Background: a cleaning robot's roller brush is drawn out sideways through an opening in the deck's side plate. This part closes the opening and carries the roller's free end. It must come off quickly, because brushes are changed often.

Positions are from the roller axis: the first number away from the neighbouring roller, the second upward.

- Opening: 41.5 mm radius, with a 68 mm wide slot down to the side plate's edge at −29.
- Threads in the side plate: M4 at (−47, −21) and (16, 74).
- Bearing housing: 35.8 mm spigot on the axis, and three M3 screws on a 44 mm circle, one of them straight above.
- A belt guard's edge runs from (−56.8, −11) to (−9.7, 87).
- An 8 mm pipe stands out at (48, 13).
- Load: 80 N across the axis in a jam.
- Wet, with detergent.
- 400 a year.

The plate has to cover a large opening, hold a bearing and come off with few screws. A flat laser-cut piece of 3.04 mm stainless steel 304 does this and stands the detergent once passivated.

Two 4.5 mm holes match the M4 threads, so two screws free the plate together with its bearing. They lie on either side of the opening, one low and one high.

The outline follows the neighbours. One long edge slants to stay about 2 mm off the belt guard. The opposite edge stops 43 mm from the axis, which covers the 41.5 mm opening and leaves 1 mm to the pipe. The lower edge is level with the side plate's.

The housing's spigot sits in a 36.1 mm hole. The three M3 threads are tapped straight into the sheet, where 3.04 mm gives six turns. The 80 N load puts 40 N on each plate screw, plus a twist, since the axis lies 31 mm from the midpoint between them. Over the 114 mm from screw to screw, the twist of up to 2.5 N m adds up to 22 N. In the worst direction one screw takes 57 N in all, which an M4 carries easily.

CAD program (build123d, mm):

```python
"""Idler plate."""

import math
from functools import cache
from build123d import *

def sin(degrees):
    return math.sin(math.radians(degrees))


def cos(degrees):
    return math.cos(math.radians(degrees))


def rounds(d, spots, mode=Mode.SUBTRACT):
    """Round holes in the sketch that is open."""
    with Locations(*spots):
        Circle(d / 2, mode=mode)


T30 = 3.04


def ring_of(pcd, count, start=0):
    return [(pcd / 2 * cos(start + 360 * k / count), pcd / 2 * sin(start + 360 * k / count)) for k in range(count)]


def rounded_outline(points, radius):
    """Adds a polygon with rounded corners to the sketch that is open; a point's third number is its own radius."""
    with BuildSketch() as shape:
        Polygon(*(p[:2] for p in points), align=None)
        for p in points:
            if r := (p[2] if len(p) > 2 else radius):
                fillet(shape.vertices().sort_by_distance((*p[:2], 0))[0], r)
    face = shape.sketch.face()
    add(face if face.normal_at().Z > 0 else -face)


DECK_LIFT = 75
ROLLER_R = 40
ROLLER_GAP = 84
ROLLER_Z = ROLLER_R + DECK_LIFT
DECK_LOW = 86
HOUSING_PCD = 44
IDLER_SCREWS = [(-5, 94), (58, 189)]  # from the origin: away from the neighbouring roller, and up


@cache
def make_idler_plate():
    """Two screws free it with its bearing, and the roller slides off its shaft.

    The origin lies midway between the two rollers and 115 below their axes, so this roller's axis is at (42, 115).
    """
    with BuildPart() as plate:
        with BuildSketch():
            rounded_outline([(-13, DECK_LOW), (85, DECK_LOW), (85, 168), (70, 198), (32.5, 198), (-13, 102)], 5)
            with Locations((ROLLER_GAP / 2, ROLLER_Z)):
                rounds(36.1, [(0, 0)])
                rounds(3, ring_of(HOUSING_PCD, 3, 90))
            rounds(4.5, IDLER_SCREWS)
        extrude(amount=T30)
    return plate.part


result = make_idler_plate()
```
